Inside the plastic body of a camera drone, a video unit hangs from a pair of these, one at each side. The customer screws the unit to both on the bench, then slides the set in from below. Heights count from the unit's top face; x and y from its centre.

- Unit: M2 holes at x = ±12.75, y = 12.75 on this side.
- Body wall: inner face at y = 16.8, with M2 countersunk screws coming through at x = ±5.35, 3.1 mm up. They reach 3.6 mm past the face.
- Two ribs on the wall, their outer faces at x = ±2.7, reach inward to y = 14.8 and end 1.2 mm up. They can locate the part.
- The roof is at least 5.8 mm up between x = -13 and 13, and lower beyond.
- An 11 x 17 mm receiver may lie on the unit between the pair.
- Load 0.8 N downward each; the screws are undone repeatedly.
- 40,000 a year.

Repeated screwing rules out threads cut in plastic, so the part is moulded in PA6-GF30 with two bosses for brass M2 heat-set inserts. The bosses are 5.2 mm across round a 3 mm hole, which leaves 1.1 mm of wall, and their tops stay under the roof at 5.7 mm.

The bosses straddle the body's two ribs with 0.05 mm play at each side. The 1.2 mm base stops against the ribs' ends, so the screw holes line up before a screw goes in. Two 2.4 mm holes in the base take the unit's screws with some float.

A 1.2 mm upright comb stiffens the inner edge. It stands 7.8 mm from the centreline, so the pair leaves 15.6 mm for the 11 mm receiver. The fixing points are symmetrical, so the same piece turned half round fits the other side and one mould serves both. A single slide forms both insert holes.

The part in build123d (millimetres):

```python
"""Video bracket."""

from functools import cache
from math import radians, tan
from build123d import *

DRAFT = 0.7
SLOPE = tan(radians(DRAFT))
M2_FLOAT = 2.4  # ISO 273 medium: takes up the scatter of the mouldings
LEAD_IN = 0.3
INSERT_D, INSERT_L = 3, 4  # M2 heat-set insert
STACK = 25.5  # 25.5 x 25.5 M2 pattern of the video unit
DECK_Z = 15.5
DECK_T = 1.4
BALL_H = 4.8
EYE_Z = DECK_Z + BALL_H
EYE_T = DECK_T
EYE_TOP = EYE_Z + EYE_T
SHOULDER_Y, SIDE_T = 18.2, 1.2
BRACKET_SCREW_X, BRACKET_SCREW_Z = 5.35, 35.7
BRACKET_Z, BRACKET_T, BRACKET_IN, BRACKET_BOSS_D, BRACKET_BOSS_Y = 32.6, 1.2, 7.8, 5.2, 10.8
BRACKET_TOP = BRACKET_Z + BRACKET_T
BRACKET_OUT = SHOULDER_Y - SIDE_T - (BRACKET_SCREW_Z - EYE_TOP) * SLOPE
BRACKET_PLAN = [(12.7, BRACKET_IN, 1), (15.5, 12.2, 1), (15.5, 14.2, 1), (13, BRACKET_OUT - 0.1, 1)]
COMB_X, COMB_T, COMB_TOP, COMB_SLOTS, COMB_SLOT_W = (-11.8, 10.4), 1.2, 37.9, (-5.6, -1.7), 1


def outline(corners, plane=Plane.XY):
    """A closed outline through corners (x, y) or (x, y, radius)."""
    if sum(a[0] * b[1] - a[1] * b[0] for a, b in zip(corners, corners[1:] + corners[:1])) < 0:
        corners = corners[::-1]
    with BuildSketch(plane) as sketch:
        with BuildLine():
            radii = [corner[2] if len(corner) > 2 else 0 for corner in corners]
            if any(radii):
                FilletPolyline(*[corner[:2] for corner in corners], radius=radii, close=True)
            else:
                Polyline(*corners, close=True)
        make_face()
    return sketch.sketch


def both_x(corners):
    """One side's corners and their mirror image across x = 0."""
    return [c for c in corners if c[0]] + [(-c[0], *c[1:]) for c in reversed(corners) if c[0]]


def level(z):
    return Plane.XY.offset(z)


def flank(y):
    """The plane at y, drawn in x and z."""
    return Plane.XZ.offset(-y)


UP = Vector(0, 0, 1)
DOWN = Vector(0, 0, -1)
ACROSS = Vector(0, 1, 0)
HANGING = (Align.CENTER, Align.CENTER, Align.MAX)


@cache
def make_bracket():
    """For the side at +y; turned half round it serves the other. The video unit's top face lies at z = 32.6, its centre at x = y = 0. The unit is screwed to the pair on the bench and goes into the body with them; an 11 x 17 receiver can lie on it between the combs."""
    bosses, radius = (-BRACKET_SCREW_X, BRACKET_SCREW_X), BRACKET_BOSS_D / 2
    with BuildPart(mode=Mode.PRIVATE) as boss:
        with BuildSketch(flank(BRACKET_OUT)):
            with BuildLine():
                crown = CenterArc((0, BRACKET_SCREW_Z), radius, DRAFT, 180 - 2 * DRAFT)
                foot = radius + (BRACKET_SCREW_Z - BRACKET_TOP) * SLOPE
                Polyline(crown @ 1, (-foot, BRACKET_TOP), (-foot + 0.05, BRACKET_Z), (foot - 0.05, BRACKET_Z), (foot, BRACKET_TOP), crown @ 0)
            make_face()
        extrude(amount=BRACKET_OUT - BRACKET_BOSS_Y, dir=-ACROSS)
        split(bisect_by=Plane((0, BRACKET_BOSS_Y, BRACKET_TOP), z_dir=ACROSS.rotate(Axis.X, -DRAFT)))
    with BuildPart() as bracket:
        extrude(outline(both_x(BRACKET_PLAN), level(BRACKET_TOP)), BRACKET_T, dir=DOWN, taper=DRAFT)
        comb = [(COMB_X[0], BRACKET_IN), (COMB_X[1], BRACKET_IN), (COMB_X[1], BRACKET_IN + COMB_T), (COMB_X[0], BRACKET_IN + COMB_T)]
        extrude(outline(comb, level(BRACKET_TOP)), COMB_TOP - BRACKET_TOP, dir=UP, taper=DRAFT)
        with BuildSketch(level(COMB_TOP)):
            with Locations(*[(x, BRACKET_IN) for x in COMB_SLOTS]):
                Rectangle(COMB_SLOT_W, 2 * COMB_T + 0.2)
        extrude(amount=-2, taper=2, mode=Mode.SUBTRACT)
        with Locations(*[(x, 0) for x in bosses]):
            add(boss.part)
        with Locations(*[Plane((x, BRACKET_OUT, BRACKET_SCREW_Z), z_dir=ACROSS).location for x in bosses]):
            CounterSinkHole(INSERT_D / 2, INSERT_D / 2 + LEAD_IN, INSERT_L + 1, 60)
        with Locations(*[(x, STACK / 2, BRACKET_TOP) for x in (-STACK / 2, STACK / 2)]):
            Cone(M2_FLOAT / 2 + BRACKET_T * SLOPE, M2_FLOAT / 2, BRACKET_T, align=HANGING, mode=Mode.SUBTRACT)
    return bracket.part


result = make_bracket()
```
